- The propeller of a small underwater drive needs a shoulder on its shaft to be clamped against.
- Datum: the start of the shaft's cone. The shaft is 4 mm across up to there, narrows to 3 mm over the next 1.5 mm, and goes on at 3 mm. A driving flat starts at 2 mm.
- Two lip seals for the 4 mm journal are fitted over this end, so the shaft itself can't have a shoulder.
- The propeller's aluminium hub is 14 mm across, and its back face should lie 2 to 3 mm from the datum.
- A fixed face stands 1 mm inboard of the datum and must not be touched.
- An M3 lock nut is done up to 0.6 N m.
- Runs at up to 6,000 rpm in sea water.
- 400 a year.

The shoulder has to be a loose piece, added after the seals. A ring with a taper bore can sit on the cone and needs no groove or thread in a 3 mm shaft.

The nut pulls with about 0.6 / (0.2 x 0.003) = 1,000 N. The taper narrows from 4 mm to a 3.1 mm bore, which gives 5 mm² of seat as seen along the shaft, so about 200 MPa. That rules out plastic; stainless 316 bears it with little to spare, and stands the sea water too.

The outside is 12 mm, which spreads the same force over the hub at under 10 MPa. The ring is 2.5 mm thick and starts at the datum, so it keeps the full 1 mm from the fixed face. Turning, drilling, taper-boring and parting off in one setting keep its front face square to the cone, and the propeller true.

The model, in CadQuery:

```python
"""Thrust collar. It seats on the shaft's cone, and is the propeller's shoulder."""

import cadquery as cq

LEAD = 0.5  # lead-in chamfer
PLAY = 0.1  # on the diameter of the bore, over the shaft's thin end
SHAFT_D = 4
SHAFT_END_D = 3
CONE_L = 1.5
THRUST_COLLAR_D = 12
THRUST_COLLAR_T = 2.5


def spin(points, plane="XZ"):
    """Revolves an outline of (diameter, place along the axis)."""
    return (
        cq.Workplane(plane)
        .polyline([(d / 2, z) for d, z in points])
        .close()
        .revolve(360, (0, 0), (0, 1))
    )


eye = SHAFT_END_D + PLAY
collar = spin([
    (SHAFT_D, 0), (THRUST_COLLAR_D - 2 * LEAD, 0), (THRUST_COLLAR_D, LEAD), (THRUST_COLLAR_D, THRUST_COLLAR_T),
    (eye, THRUST_COLLAR_T), (eye, CONE_L * (SHAFT_D - eye) / (SHAFT_D - SHAFT_END_D)),
])

result = collar
```
